Two 12 V batteries ride at the nose of a mower that works on 30° banks. They stand end to end across the machine, and this part keeps them from sliding forward or back.

- Each battery: 151 long, 98 wide, 95 high, 3.9 kg.
- Below them lies a foam pad, 4 mm thick when squeezed.
- Along both long sides, foam strips 70 mm long, 16 mm high and 2 mm thick when squeezed fill the gap, one at the middle of each battery. They start level with the batteries' undersides.
- A hold-down strap passes over the row. The inner faces of its legs are 153 mm either side of the middle, and it also stops endways movement.
- The part sits on a flat steel deck and stays there for good.
- Bumps: 3 g, so 230 N sideways.
- Quantity: 200 yearly.

Only the long sides need holding, so a plain channel is enough: one blank of 2 mm DC01, two folds, no corners to close. It is stitch welded to the deck.

Between its walls it measures 102 mm, the 98 mm battery plus 2 mm of foam each side. With the 2 mm floor and 4 mm of squeezed pad, the batteries start 6 mm above the deck. The 16 mm strips then end at 22 mm, and that is the height of the walls.

The channel is 298 mm long, slightly shorter than the 302 mm row, which leaves 4 mm to each leg of the strap. A 230 N push about 14 mm up makes 3.2 N m at the fold. Carried by only the 140 mm of wall behind the two strips, that is 34 MPa, so thicker sheet would only add mass.

The part in FreeCAD (millimetres):

```python
"""Battery tray."""

import FreeCAD as App
import Part
from FreeCAD import Vector

SHEET = 2
BATTERY = (151, 98, 95)
BATTERY_GAP = 2
BATTERY_HALF = BATTERY[0]  # the two stand end to end
TRAY_LIP = 22


def rounded_block(half_length, half_width, bottom, top, radius):
    """A block along X with its two long bottom edges rounded."""
    block = Part.makeBox(2 * half_length, 2 * half_width, top - bottom,
                         Vector(-half_length, -half_width, bottom))
    edges = [e for e in block.Edges
             if abs(e.CenterOfMass.z - bottom) < 1e-6 and abs(e.CenterOfMass.x) < 1e-6]
    return block.makeFillet(radius, edges)


t, side = SHEET, BATTERY[1] / 2 + SHEET / 2 + BATTERY_GAP
bend = 1.5 * t  # radius at the middle of the sheet
half_length = BATTERY_HALF - 2

outer = rounded_block(half_length, side + t / 2, 0, TRAY_LIP, bend + t / 2)
inner = rounded_block(half_length, side - t / 2, t, TRAY_LIP, bend - t / 2)
tray = outer.cut(inner)

result = tray
Part.show(result)
```
